- Cushions the front of a patient's waist under the belt that holds the pelvis in a walking trainer.
- The belt is webbing, 45 mm wide and 2 mm thick. It runs round the belly between two posts, and bows about 115 mm forward of them. The posts stand 380 mm apart as drawn, and are set from 320 to 460 mm to suit the patient. The belt is sewn round the left post; its other end threads through a slot of 52 × 7 mm at the right post and folds back.
- The pad stays on the belt's inner face when the belt is opened.
- A slumping patient pulls on the belt with 500 N.
- Worn over clothes for an hour at a time by many patients.
- 100 a year, from our own sewing room.

A 45 mm belt alone would press with 500 / (300 × 45) = 37 kPa across the belly. I make the pad 70 mm wide, which reaches 12 mm past each edge of the belt, so the edges don't dig in. Being soft, it spreads the pull by only about its own 5 mm at each edge, which brings the pressure down to 500 / (300 × 55) = 30 kPa.

It is a padded fabric strip, 5 mm thick, soft enough to follow the belt's curve. Cut flat, it is about 420 mm long. That covers the front and both bends at the sides. With the posts 380 mm apart it stops 45 mm short of each, where the belt must still thread and fold. With the posts at 320 mm a pad sewn down to its end is too long: the belt's left end is sewn fast, so all 60 mm come off at the right, and the pad meets the slot there 15 mm before the belt is tight. So I leave the last 60 mm at its right end unsewn; the model has no stitching, and gives this in a comment. At the narrowest setting the belt then draws out through the slot from behind this loose end, which slips 15 mm past the slot along the inside of the hip arm, and the stitching still stops 45 mm short. I don't cut the 60 mm off, because the pad is none too long for a wide patient. With the posts at 460 mm it stops 125 mm short of the right one, which leaves part of that bend bare, but it still reaches about 170 mm to the right of the middle, and so covers the 300 mm that take the pull.

The ends are rounded to 30 mm, nearly a half circle, so no corner digs in or curls up when the patient leans. It is cut from sheet and sewn to the belt, which needs no tooling of its own.

The model, in CadQuery:

```python
"""Belt pad."""

import math
import cadquery as cq

BELT_PAD = ([(165.3, -32), (147.2, -112.5, 81.5), (-147.2, -112.5, 81.5), (-165.3, -32)], 5, 70)

corners, thickness, width = BELT_PAD
end, (corner_x, corner_y, radius) = corners[:2]
turn = math.atan2(end[1] - corner_y, end[0] - corner_x)
centre = (corner_x - radius * math.tan(turn / 2), corner_y + radius)


def flank(offset):
    """Start, middle and end of the bend at +x, then the tip, at an offset outward from the centre line."""
    r = radius + offset
    bend = [
        (centre[0] + r * math.sin(angle), centre[1] - r * math.cos(angle))
        for angle in (0, turn / 2, turn)
    ]
    return bend + [(end[0] + offset * math.sin(turn), end[1] - offset * math.cos(turn))]


def mirrored(points):
    """The same points at -x."""
    return [(-x, y) for x, y in points]


outer, inner = flank(thickness / 2), flank(-thickness / 2)
outer_left, inner_left = mirrored(outer), mirrored(inner)

strip = (
    cq.Workplane("XY")
    .moveTo(*outer[3])
    .lineTo(*outer[2])
    .threePointArc(outer[1], outer[0])
    .lineTo(*outer_left[0])
    .threePointArc(outer_left[1], outer_left[2])
    .lineTo(*outer_left[3])
    .lineTo(*inner_left[3])
    .lineTo(*inner_left[2])
    .threePointArc(inner_left[1], inner_left[0])
    .lineTo(*inner[0])
    .threePointArc(inner[1], inner[2])
    .lineTo(*inner[3])
    .close()
    .extrude(width / 2, both=True)
)

# the short edges across the thickness, at both tips
result = strip.edges().filter(lambda e: e.Length() < thickness + 0.1).fillet(30)  # sewn to the belt, but for the last 60 mm at the patient's right, toward -x
```
